Two small steel gears in a servo turn one above the other on a fixed pin, which is yours to design. Take the top of the aluminium deck as zero.

The deck is 1.0 mm thick at this place, and a motor's face lies directly under it, so nothing may reach below -1.0. The gears have reamed, hardened, unground bores of 1.2 mm and fill the height from 0.1 to 4.8. A bronze bush with a 1.2 mm bore steadies the pin's upper end, from 4.9 to 6.9. It is lowered over the pin blind, together with the case.

At stall the upper gear presses sideways with about 30 N at height 1.5 and 80 N at height 4.8. It turns at about 820 rpm, in grease. The lower gear adds about 20 N at height 1.0 and turns at about 8,600 rpm. We build 3,000 servos a year, with one such pin in each.

The pin has to stay straight, resist wear and hold in a very thin deck. At stall, with all three loads taken as pressing the same way, the deck takes about 40 N. At height 1.5, which is 1.65 mm from where the deck holds it, that bends a 1.17 mm pin to (40 x 1.65 - 20 x 0.5) / 0.157 = 360 MPa, and bending across its play to reach the bush adds to that. The gears would also wear soft steel, so I use 100Cr6, turned, hardened and ground.

The diameter of 1.17 leaves 0.03 of play in the gears, because their bores move a little in hardening. The deck's seat is to be 0.02 smaller at most, for a light press.

The length is 7.7. The foot stops 0.05 above the motor, and the top ends at 6.75, inside the bush. The lower chamfer is only 0.15, since a longer one would cost grip in the deck. The upper one is 0.3, to lead the pin into gears and bush when nobody can see it.

CAD program (CadQuery, mm):

```python
"""Pin A. z = 0 is its foot, 0.95 below the top of the deck."""

import cadquery as cq

PIN_A_BORE = 1.2
PLAY = 0.03
PIN_A_D = PIN_A_BORE - PLAY
PIN_A_L = 7.7
LEAD_IN = 0.3
HALF_LEAD_IN = 0.15
d = PIN_A_D
length = PIN_A_L

pin = (
    cq.Workplane("XY")
    .circle(d / 2)
    .extrude(length)
    .faces("<Z")
    .edges()
    .chamfer(HALF_LEAD_IN)
    .faces(">Z")
    .edges()
    .chamfer(LEAD_IN)
)

result = pin
```
